- Limits how far two sprung contact leaves can be forced apart when a fuse carrier is slammed shut or pushed in crooked.
- Datum: the centre of three 5 mm rivets, 11.5 mm apart in a row, on the flat face of a steel bracket.
- The leaves stand square to that face, from 5 to 26 mm out from it. With the carrier closed, their backs reach 16.7 mm from the centre line on each side.
- In normal use they move out up to 2 mm more at this height and must not touch.
- The carrier's nose passes 7.1 mm above the row of rivets.
- Outdoors, beside live copper.
- Yearly need: 50,000.

Two stops joined by a riveted back make a U, which one stamping gives. The inside is 38 mm wide. That leaves 2.3 mm a side to the closed leaves, enough for the 2 mm they move in normal use and little more.

The legs reach 25 mm from the bracket, so they back almost the whole width of the leaves. The strip is 12 mm high. Its edge is 6 mm above the rivets and stays under the nose.

I use 1.2 mm stainless 304. It bends to an inside radius of one thickness and needs no plating that the leaves could rub off. Three 5.1 mm holes take the rivets.

CAD program (CadQuery, mm):

```python
"""Band."""

import cadquery as cq

BAND_T, BAND_H, BAND_L, BAND_GAP = 1.2, 12, 25, 38
RIVET_PITCH = 11.5
RIVET_HOLE = 5.1

inside = (
    cq.Workplane("XY", origin=(0, 0, -BAND_L))
    .box(BAND_H, BAND_GAP, BAND_L - BAND_T, centered=(True, True, False))
    .edges("|X and >Z")
    .fillet(BAND_T)
)

result = (
    cq.Workplane("XY", origin=(0, 0, -BAND_L))
    .box(BAND_H, BAND_GAP + 2 * BAND_T, BAND_L, centered=(True, True, False))
    .edges("|X and >Z")
    .fillet(2 * BAND_T)
    .cut(inside)
    .faces(">Z")
    .workplane(origin=(0, 0, 0))
    .rarray(1, RIVET_PITCH, 1, 3)
    .hole(RIVET_HOLE)
)
```
